- Each machine's tilting housing is an eight-sided welded box. This wall closes one of its four slanting sides.
- Datum: the housing's centre in plan. The wall's outer face runs from (325, 96) to (165, 240) mm, and mirrored at the other three corners.
- Neighbours: a side wall along x = 325 and an end wall along y = 240, both 12 mm thick and 130 mm high, welded to it at those corners.
- A 15 mm deck is welded inside, flush with the top edge. A flat sheet cover lies against the bottom edge.
- Load: when the tilt is forced at its stop, 1,860 N m enters at the 192 mm long side wall, so about 10 kN of upright shear reaches each slanting wall.
- Spatter and dust outside.
- 1,200 a year.

Ten kilonewtons over a 12 × 130 mm section is only 6.4 MPa, so strength doesn't set the thickness. Matching the neighbours does: with 12 × 130 flat bar the edges meet all the way, and top and bottom come out flush for deck and cover. S235 welds without preheating.

The outer face is √(160² + 144²) = 215.3 mm long. Both ends are mitred at half the angle between the walls, 24° towards the side wall and 21° towards the end wall, so each joint closes over its full thickness.

The two mitres differ, which would seem to call for left and right pieces. But the bar has no holes and is the same at top and bottom, so turning it upside down gives the other hand. The same two saw settings, 24° and 21°, serve all four corners.

CAD program (build123d, mm):

```python
"""Corner wall, on its own axes and not the housing's: x = 0 is the middle of its length, with the side wall at the +x end;
y = 0 is its outer face, and z = 0 one long edge, which is the top one at the corner from (325, 96) to (165, 240)."""

import math
from build123d import *

HOUSING_X, HOUSING_Y, END_FLAT, SIDE_FLAT = 325, 240, 165, 96  # half sizes
WALL_T = 12
WALL_H = 130
SIDE_TURN = math.degrees(math.atan2(HOUSING_X - END_FLAT, HOUSING_Y - SIDE_FLAT))  # from a side wall to a corner wall
CORNER_WALL_L = math.hypot(HOUSING_X - END_FLAT, HOUSING_Y - SIDE_FLAT)
SIDE_MITRE, END_MITRE = SIDE_TURN / 2, 45 - SIDE_TURN / 2
length = CORNER_WALL_L
start_mitre = END_MITRE
end_mitre = SIDE_MITRE

with BuildPart() as bar:
    with BuildSketch():
        Polygon((-length / 2, 0), (length / 2, 0), (length / 2 - WALL_T * math.tan(math.radians(end_mitre)), WALL_T),
                (-length / 2 + WALL_T * math.tan(math.radians(start_mitre)), WALL_T), align=None)
    extrude(amount=WALL_H)

result = bar.part
```
